This ring moves the three jaws of a self-centring chuck together. Datum: the chuck's back, z = 0, on its axis.

- It turns on a 39.95 mm hub, in a cavity 70 mm across whose front floor lies at z = 38.5. A fixed ring supports it from behind at z = 29.85, out to radius 23.5.
- Three bevel pinions drive it from behind. Their axes are radial at z = 20.5. Each has 8 straight teeth, module 2.25, 20°, pitch cone 14.9°, profile shift +0.45, thickened by a further 0.2 modules, from radius 24.5 to 35.5.
- Each jaw has curved teeth 2.75 mm thick and 6 mm apart radially, reaching back to z = 35.9. They suit a spiral that widens counter-clockwise, seen from the front. One turn must move the jaws 6 mm.
- The key gives a pinion 30 N m, and each jaw presses with up to 4.5 kN. The grip must stay when the key is removed.
- Greased, some dust. 400 a year.

A pitch cone of 14.9° with 8 teeth calls for 30 on this ring, so the key's 30 N m becomes 112 N m. The teeth are straight and milled. They give up the 0.45 of profile shift and the 0.2 modules of thickness that the pinion gains.

On the front runs a spiral with a 6 mm lead: land 3 mm, groove 3 mm, which leaves the jaw teeth 0.25 mm. At its steepest, at radius 20, it climbs 2.7°, so friction above 0.05 holds the grip. I build it from arcs of a sixth of a turn, each about a corner of a small hexagon, which mill cleanly. The land stands 2.95 mm high, and its top runs 0.05 mm below the cavity's floor.

The flanks slide under 4.5 kN and must be hard, but a quench would warp the spiral. So the ring is 42CrMo4, turned and milled to size from tempered bar, nitrided, and then ground only where it runs. It is 69.6 mm across and bored to 40 mm, so the hub guides it and the cavity's wall does not.

The part in FreeCAD (millimetres):

```python
"""Scroll."""

import FreeCAD as App
import Part
from FreeCAD import Vector
from math import acos, atan, cos, degrees, hypot, pi, radians, sin, tan

GUIDE_FLOOR = 35.5
CAVITY_TOP = 38.5
HUB_D = 40
PINION_Z = 20.5
MODULE, PINION_TEETH, SCROLL_TEETH, PRESSURE_ANGLE = 2.25, 8, 30, 20  # straight bevel gears
ADDENDUM, SHIFT, THICKEN = 0.85, 0.45, 0.2  # in modules; the pinion gains what the scroll loses
BACKLASH, FLANK_DEPTH = 0.12, 2.1
TEETH_IN = 24.5
GAP_ENDS = (0.68, 1.09)
SCROLL_D, SCROLL_SEAT, SCROLL_PLAY = 69.6, 30, 0.05
LEAD, LAND, SPIRAL_START, SPIRAL_ARCS = 6, 3, 20, 14  # the land ends while it is still 2.8 thick
PINION_CONE = atan(PINION_TEETH / SCROLL_TEETH)
SCROLL_GEAR = (SCROLL_TEETH, pi / 2 - PINION_CONE, -1)
CONE_LENGTH = MODULE / 2 * hypot(PINION_TEETH, SCROLL_TEETH)
SCROLL_TIP = tan(PINION_CONE - atan((ADDENDUM - SHIFT) * MODULE / CONE_LENGTH))
SCROLL_TOP = CAVITY_TOP - SCROLL_PLAY


def polar(r, angle, centre=(0, 0)):
    return centre[0] + r * cos(radians(angle)), centre[1] + r * sin(radians(angle))


def turned(profile):
    """A solid of revolution about z, from its (radius, z) corners."""
    points = [Vector(x, 0, z) for x, z in profile]
    face = Part.Face(Part.makePolygon(points + points[:1]))
    return face.revolve(Vector(0, 0, 0), Vector(0, 0, 1), 360)


def gap_section(teeth, cone, sign):
    """A gap of a bevel gear on its back cone, x outward from the pitch point: involute flanks and a round root."""
    pitch_r, pressure = MODULE * teeth / 2 / cos(cone), radians(PRESSURE_ANGLE)
    base_r = pitch_r * cos(pressure)
    half = (MODULE * (pi / 2 - sign * (2 * SHIFT * tan(pressure) + THICKEN)) + BACKLASH) / (2 * pitch_r) - tan(pressure) + pressure

    def flank(r):
        roll = acos(base_r / r)
        angle = half + tan(roll) - roll
        return Vector(r * cos(angle) - pitch_r, r * sin(angle), 0)

    low, high = max(base_r, pitch_r - FLANK_DEPTH), pitch_r + (ADDENDUM + sign * SHIFT + 0.1) * MODULE
    side = [flank(low), flank((2 * low + high) / 3), flank(high)]
    other = [Vector(p.x, -p.y, 0) for p in side]
    tip = Vector(side[2].x + MODULE, 0, 0)
    arc = Part.Arc(*side).toShape()

    # the root arc is tangent to both flanks, so its centre is on the x axis
    tangent = arc.tangentAt(arc.FirstParameter)
    centre_x = side[0].x + side[0].y * tangent.y / tangent.x
    root = Vector(centre_x - hypot(side[0].x - centre_x, side[0].y), 0, 0)
    return Part.Wire([
        arc,
        Part.LineSegment(side[2], tip).toShape(),
        Part.LineSegment(tip, other[2]).toShape(),
        Part.Arc(other[2], other[1], other[0]).toShape(),
        Part.Arc(other[0], root, side[0]).toShape(),
    ])


def tooth_gap(teeth, cone, sign):
    """One gap of a straight bevel gear about z, whose apex is the origin."""
    section = gap_section(teeth, cone, sign)
    rotation = App.Rotation(Vector(0, 1, 0), degrees(cone))
    ends = []
    for f in GAP_ENDS:
        end = section.copy()
        end.scale(f)
        end.Placement = App.Placement(rotation.multVec(Vector(0, 0, f * CONE_LENGTH)), rotation)
        ends.append(end)
    return Part.makeLoft(ends, True, True)


def spiral(offset):
    """Start, middle and end of each arc, offset from the middle of the land: sixths of a turn about the corners of a hexagon."""
    side = LEAD / 6
    return [[Vector(*polar(SPIRAL_START + offset + side * k, 60 * k + a, polar(side, 60 * k + 120)), GUIDE_FLOOR)
             for a in (0, 30, 60)]
            for k in range(SPIRAL_ARCS)]


def scroll_profile():
    """The toothed side, outward; z counts from the chuck's back."""
    r, bore = SCROLL_D / 2, HUB_D / 2
    return [(bore, SCROLL_SEAT), (TEETH_IN, SCROLL_SEAT), (TEETH_IN, PINION_Z + TEETH_IN * SCROLL_TIP), (r, PINION_Z + r * SCROLL_TIP)]


r, bore = SCROLL_D / 2, HUB_D / 2
scroll = turned([*scroll_profile(), (r, GUIDE_FLOOR), (bore, GUIDE_FLOOR)])

gap = tooth_gap(*SCROLL_GEAR).translated(Vector(0, 0, PINION_Z))
gaps = [gap.rotated(Vector(0, 0, 0), Vector(0, 0, 1), 360 / SCROLL_TEETH * i) for i in range(SCROLL_TEETH)]
scroll = scroll.cut(gaps)

inner, outer = spiral(-LAND / 2), spiral(LAND / 2)
edges = [Part.Arc(*arc).toShape() for arc in inner]
edges.append(Part.LineSegment(inner[-1][2], outer[-1][2]).toShape())
edges += [Part.Arc(end, middle, start).toShape() for start, middle, end in reversed(outer)]
edges.append(Part.LineSegment(outer[0][0], inner[0][0]).toShape())
height = SCROLL_TOP - GUIDE_FLOOR
land = Part.Face(Part.Wire(edges)).extrude(Vector(0, 0, height))
ring = Part.makeCylinder(r, height, Vector(0, 0, GUIDE_FLOOR)).cut(
    Part.makeCylinder(bore, height, Vector(0, 0, GUIDE_FLOOR)))
scroll = scroll.fuse(land.common(ring)).removeSplitter()

result = scroll
Part.show(result)
```
